A steered drive hangs under a steel plate that hinges on the chassis. Two of these parts, one a side, reach down from the plate to the hinge pins, so 200 a year are needed. The pin's axis is 274 mm below the plate's underside and 15 ahead of its rear edge. A 20 mm pin runs there in a flanged bronze bush, 25 in outside diameter and 20 long, and the chassis floor lies 30 below the axis. A cross brace 100 high joins the pair, starting 60 above the axis. The drive's housing sweeps a radius of 179 about an upright axis 165 ahead of the pin, up to 54 below the plate; the part's inner face is 166 from the vehicle's middle. The wheel pushes with 2.1 kN, lengthways or sideways.

The part is a flat hanger loaded at its lower end. It is plasma-cut from 20 mm S355, as thick as the bush is long, and welded to plate and brace. The bush seats are reamed in line afterwards, so weld shrinkage doesn't tilt the pins.

It widens from 52 at the pin to 95 at the plate, mostly forwards. With half the lengthways push, the top sees 1.05 kN × 274 mm / (20 × 95²/6) = 10 MPa. The sloping front edge still leaves about 12 mm to the housing's sweep.

Sideways is the harder case. One lug may take all 2.1 kN over the 60 mm below the brace, where it is 61 wide: 126 N·m / (61 × 20²/6) = 31 MPa.

The lower corners have R20, so nothing below the axis reaches more than about 29 from it and the lug swings clear of the floor. That leaves 11.5 mm of steel under the bush.

The model, in build123d:

```python
"""Pivot lug."""

from functools import cache
from build123d import *

CENTRE = [(0, 0)]
GEAR_Z = 290
GEAR_T = 25
GEAR_TOP = GEAR_Z + GEAR_T
SLEW_H = 32
RECESS = 3
MOUNT_Z = GEAR_TOP + SLEW_H - RECESS
PIVOT_Z = 70
LUG_R = 24
LUG_T = 20
BUSH_D = 25
LUG_FRONT = 80
LUG_BACK = 15
MAST_TOP = 2050


def holes(d, at=CENTRE, plane=Plane.XY):
    with Locations(*[plane.location * Pos(x, y) for x, y in at]):
        Hole(d / 2, depth=MAST_TOP)


def plate(points, t, plane=Plane.XY, mode=Mode.ADD):
    """An outline through points (x, y), or (x, y, corner radius), extruded by t."""
    with BuildSketch(plane) as outline:
        Polygon(*[p[:2] for p in points], align=None)
        for p in points:
            if len(p) == 3:
                fillet(outline.vertices().sort_by_distance((*p[:2], 0))[0], p[2])
    extrude(outline.sketch, t, dir=plane.z_dir, mode=mode)


@cache
def make_pivot_lug():
    high = MOUNT_Z - PIVOT_Z
    with BuildPart() as lug:
        plate([(-LUG_R, -LUG_R, 20), (LUG_R, -LUG_R, 20), (LUG_BACK, high), (-LUG_FRONT, high)], LUG_T)
        holes(BUSH_D)
    return lug.part


result = make_pivot_lug()
```
